The right wing of a long-endurance drone ends at a flat rib, and needs a tip that finishes the wing cleanly and carries the green navigation light at its outer end. At the joint the section is flat-bottomed, 12% thick and 360 mm in chord, 97 mm of it ahead of the spar's middle, and the skins' seam lies 14 mm above its underside; a wooden spar 31.8 mm wide and 24 mm high, its underside 3.9 mm below the skins' seam, stands 40 mm out of the rib, and the light's 2 mm lead arrives 60 mm behind the spar's middle. The light has a 4 mm stem 10 mm long, the tip may add up to 350 mm of span, and at 3.8 g it lifts about 90 N, some 130 mm out.

I rake the leading edge back over 300 mm of span, so the chord falls from 360 to 63 mm and the wing ends in a small edge. That double curve with a socket inside suits sintered PA12, and one a shipset wouldn't pay for a mould.

The 90 N at 130 mm makes 12 N m. A socket 40 mm long, with 0.1 mm of glue all round the spar, takes it as a couple of roughly 450 N. The tip's inner face is bonded to the rib as well, which stops it twisting.

The wall is 1.2 mm, with one spanwise web behind the spar to keep the broad upper side from flexing. The last 60 mm or so is solid, since it is too thin to be worth hollowing. A 22 mm hole in the inner face lets the lead in. A narrow slanting channel brings it to the light's 4.2 mm socket. The tip's end is only 7.6 mm thick there, so the socket lies near the middle of it, with about 1.6 mm of wall under it and 1.75 mm over it. If it lay 1.5 mm lower, the wall under it would be 0.6 mm at its inner end and only 0.1 mm at the tip's end, which wouldn't sinter soundly.

The model, in CadQuery:

```python
"""Right wing tip."""

import math
import cadquery as cq

GLUE = 0.1
TIP_CHORD = 360
SPAR_AT, CREST_AT, THICKNESS = 0.27, 0.3, 0.12  # shares of the chord
HALF = 14  # the flat underside lies this far below the seam
TIP_ROWS = [(0, 97, -263), (70, 88, -260), (140, 62, -256), (200, 15, -252), (250, -55, -248), (280, -122, -245), (300, -180, -243)]  # y, leading and trailing edge
LIGHT_AT, TIP_WEB_X = (-200, -7), -38  # x and z of the navigation light, near the middle of the thin outer end
CONTROL_CHORD = 105
NOSE_R = 13
EDGE_R = 0.9
SPAR_W = 40
SPAR_WALL = 4
SPAR_FOOT = -8
TIP_SPAR_H = 24
TIP_SOCKET = 40
MID_WAY = -60


def rod(diameter, start, end):
    way = cq.Vector(*end) - cq.Vector(*start)
    return cq.Workplane(obj=cq.Solid.makeCylinder(diameter / 2, way.Length, cq.Vector(*start), way))


def between(rows, x):
    """The row at x, on smooth curves that pass through the given rows and never overshoot them."""
    k = min(max(sum(row[0] <= x for row in rows) - 1, 0), len(rows) - 2)
    rates = [[(v - u) / (b[0] - a[0]) for u, v in zip(a, b)] for a, b in zip(rows, rows[1:])]
    slopes = [rates[0], *([2 * p * q / (p + q) if p * q > 0 else 0 for p, q in zip(a, b)] for a, b in zip(rates, rates[1:])), rates[-1]]
    step = rows[k + 1][0] - rows[k][0]
    t = (x - rows[k][0]) / step
    return [(1 + 2 * t) * (1 - t) ** 2 * a + t * (1 - t) ** 2 * step * p + t * t * (3 - 2 * t) * b + t * t * (t - 1) * step * q
            for a, b, p, q in zip(rows[k], rows[k + 1], slopes[k], slopes[k + 1])]


def bezier(poles, t):
    while len(poles) > 1:
        poles = [a + (b - a) * t for a, b in zip(poles, poles[1:])]
    return poles[0]


def inset_curve(poles, inset, rake=0):
    """Points on a Bezier curve in a plane of constant y, moved to its left by inset; further where a raked edge cuts the wall aslant."""
    points, rates = [], [b - a for a, b in zip(poles, poles[1:])]
    for k in range(17):
        t = (k / 16) ** 1.5
        way = bezier(rates, t).normalized()
        left = cq.Vector(-way.z, 0, way.x if k > 0 or abs(way.z) < 0.5 else 0).normalized()
        shift = inset / math.hypot(1, rake * left.x)
        points.append(bezier(poles, t) + cq.Vector(left.x * (1 + rake * rake), 0, left.z) * shift)
    return points


def spline(points):
    return cq.Edge.makeSpline(points, parameters=[float(k) for k in range(len(points))])


def hinge_x(chord):
    return CONTROL_CHORD - (1 - SPAR_AT) * chord


def foil_poles(chord, y):
    """The flat-bottomed wing section as three curves: upper nose, back (to the hinge line) and lower nose."""
    nose, crest, top, rear = SPAR_AT * chord, (SPAR_AT - CREST_AT) * chord, THICKNESS * chord - HALF, hinge_x(chord)
    run, end = (crest - rear) / 3, NOSE_R - 0.5
    curves = ([(nose, 0), (nose - 1, 0.5 * top), (nose - 0.13 * chord, top), (crest, top)],
              [(crest, top), (crest - run, top), (rear + run, end + 0.56 * (top - end)), (rear, end)],
              [(nose, 0), (nose - 0.5, -0.75 * HALF), (nose - 0.06 * chord, -HALF), (nose - 0.2 * chord, -HALF)])
    return [[cq.Vector(x, y, z) for x, z in curve] for curve in curves]


def tip_section(y, inset=0):
    _, nose, tail = between(TIP_ROWS, y)
    share, level = (nose - tail) / (TIP_ROWS[0][1] - TIP_ROWS[0][2]), HALF - 4
    shrunk = [[cq.Vector(nose + (p.x - SPAR_AT * TIP_CHORD) * share, y, (p.z + level) * share - level) for p in curve] for curve in foil_poles(TIP_CHORD, y)]
    floor, end = shrunk[2][3].z + inset, tail + 10 * inset
    rake = nose - between(TIP_ROWS, y + 1)[1]
    upper = inset_curve(shrunk[0], inset, rake)
    back = inset_curve(shrunk[1], inset)
    lower = inset_curve(shrunk[2], -inset, rake)[::-1]
    corners = [back[-1], cq.Vector(end, y, floor + 2 * EDGE_R - inset / 2), cq.Vector(end, y, floor), lower[0]]
    lines = [cq.Edge.makeLine(a, b) for a, b in zip(corners, corners[1:])]
    return cq.Wire.assembleEdges([spline(upper), spline(back), *lines, spline(lower)])


SPAR_CORE, SPAR_FLOOR = SPAR_W - 2 * (SPAR_WALL + GLUE), SPAR_FOOT + SPAR_WALL + GLUE


def wing_tip():
    """The raked tip; it sits on the end of the spar."""
    span, wall = TIP_ROWS[-1][0], 1.2
    part = cq.Workplane(obj=cq.Solid.makeLoft([tip_section(y) for y in range(0, span + 1, 10)]))
    room = cq.Workplane(obj=cq.Solid.makeLoft([tip_section(y, wall) for y in range(2, span - 50, 10)]))
    web = cq.Workplane("XY", origin=(TIP_WEB_X - wall, 0, -50)).box(wall, 200, 100, centered=False)
    part = part.cut(room.cut(web))

    socket = cq.Workplane("XY", origin=(0, 1, SPAR_FLOOR + TIP_SPAR_H / 2))
    part = part.union(socket.box(SPAR_CORE + 3.2, TIP_SOCKET - 1, TIP_SPAR_H + 3.2, centered=(True, False, True)))
    part = part.cut(socket.box(SPAR_CORE + 2 * GLUE, 2 * TIP_SOCKET, TIP_SPAR_H + 2 * GLUE))

    x, z = LIGHT_AT
    return (
        part.cut(rod(22, (MID_WAY, -1, 6), (MID_WAY, 3, 6)))
        .cut(rod(4.2, (x, span + 1, z), (x, span - 15, z)))
        .cut(rod(4, (x, span - 14, z), (x + 30, span - 66, z + 2)))
    )


left = wing_tip()

result = left.mirror("XZ")
```
